- Holds an upright antenna rod on the end of a drone's body. The crew releases it by hand, without tools.
- Datum: the rod's axis.
- Rod: aluminium tube, 16 mm outside, 1 mm wall; about 50 g with its antenna.
- Mounting: two round spacers, 8 mm across, whose faces lie 15.5 mm behind the axis and 66 mm apart. M3 screws pass through them into the frame.
- Hand screw: M4 x 16, with its collar at the side of the clamp.
- The rod must neither slide nor turn in flight, and must not be dented.
- Outdoors; 150 a year.

The load is small, but the rod has a thin wall and only finger force is available. The clamp therefore has to be flexible enough to close and wide enough not to dent.

I mill it from plate as one 12 mm high profile in 6061-T6: a ring on a flat bar. The bore is 16.1 mm, so the slit closes only slightly before it grips. The ring's wall is about 3 mm; a heavier one would use up the hand screw's force in bending itself.

Two ears reach forward, split by a 1.5 mm slit. The screw crosses them 15 mm from the axis, clear of the rod. One ear is drilled and the other tapped, so there is no loose nut.

The bar is 76 mm wide and 6 mm thick, with 3.4 mm holes 66 mm apart. The slit is cut last, while the bar still holds everything steady.

The model, in FreeCAD:

```python
"""Rod clamp."""

import math

import FreeCAD as App
import Part
from FreeCAD import Vector

LEAD = 0.5  # lead-in chamfer
CLEAR = {3: 3.4, 4: 4.5}
MILL_R = 4.5
SLIT = 1.5
ROD_D = 16
CLAMP_H = 12
CLAMP_W = 76
CLAMP_BACK = 15.5
CLAMP_RING = 22
CLAMP_EARS = 16
CLAMP_NOSE = 20
CLAMP_SCREW = 15
CLAMP_HOLES = 66
CLAMP_SEAT = 9.5


def both_sides(half):
    """An outline from its +x half."""
    return [*half, *((-x, y) for x, y in reversed(half))]


def upright_edges(shape):
    """The edges along z."""
    return [e for e in shape.Edges if e.BoundBox.ZLength > CLAMP_H / 2]


CLAMP_BORE = ROD_D + 0.1


def clamp_body():
    """A ring with a 3 mm wall on a bar: it closes on the rod with a third of what the thumb screw gives."""
    ring_r = CLAMP_RING / 2
    ear_x = CLAMP_EARS / 2
    ear_y = -math.sqrt(ring_r**2 - ear_x**2)  # where the ring meets the ears
    seat_x = math.sqrt(ring_r**2 - CLAMP_SEAT**2)  # where the ring meets the bar

    bar = both_sides([(seat_x, CLAMP_SEAT), (CLAMP_W / 2, CLAMP_SEAT), (CLAMP_W / 2, CLAMP_BACK)])
    nose = both_sides([(ear_x, ear_y), (ear_x, -CLAMP_NOSE)])
    right = Part.Arc(Vector(ear_x, ear_y, 0), Vector(ring_r, 0, 0), Vector(seat_x, CLAMP_SEAT, 0))
    left = Part.Arc(Vector(-seat_x, CLAMP_SEAT, 0), Vector(-ring_r, 0, 0), Vector(-ear_x, ear_y, 0))

    # counterclockwise from the +x ear
    outline = Part.Wire([
        right.toShape(),
        *Part.makePolygon([Vector(x, y, 0) for x, y in bar]).Edges,
        left.toShape(),
        *Part.makePolygon([Vector(x, y, 0) for x, y in reversed(nose)]).Edges,
    ])
    body = Part.Face(outline).extrude(Vector(0, 0, CLAMP_H))

    inner = [
        e for e in upright_edges(body)
        if abs(e.CenterOfMass.x) < ring_r - 1 and e.CenterOfMass.y > 1 - CLAMP_NOSE
    ]
    body = body.makeFillet(MILL_R, inner)
    outer = [
        e for e in upright_edges(body)
        if abs(e.CenterOfMass.x) > CLAMP_W / 2 - 1 or e.CenterOfMass.y < 1 - CLAMP_NOSE
    ]
    return body.makeFillet(1, outer)


clamp = clamp_body()

# rod bore with its lead-in
clamp = clamp.cut(Part.makeCylinder(CLAMP_BORE / 2, CLAMP_H))
clamp = clamp.cut(Part.makeCone(CLAMP_BORE / 2, CLAMP_BORE / 2 + LEAD, LEAD, Vector(0, 0, CLAMP_H - LEAD)))

# slit
clamp = clamp.cut(Part.makeBox(SLIT, CLAMP_NOSE, CLAMP_H, Vector(-SLIT / 2, -CLAMP_NOSE, 0)))

# thumb screw: clearance in the +x ear, thread in the other
clamp = clamp.cut(
    Part.makeCylinder(CLEAR[4] / 2, CLAMP_EARS / 2, Vector(0, -CLAMP_SCREW, CLAMP_H / 2), Vector(1, 0, 0))
)
clamp = clamp.cut(
    Part.makeCylinder(4 / 2, CLAMP_EARS, Vector(-CLAMP_EARS / 2, -CLAMP_SCREW, CLAMP_H / 2), Vector(1, 0, 0))
)

# mounting holes through the bar
for side in (1, -1):
    clamp = clamp.cut(
        Part.makeCylinder(
            CLEAR[3] / 2,
            CLAMP_BACK - CLAMP_SEAT,
            Vector(side * CLAMP_HOLES / 2, CLAMP_SEAT, CLAMP_H / 2),
            Vector(0, 1, 0),
        )
    )

result = clamp
Part.show(result)
```
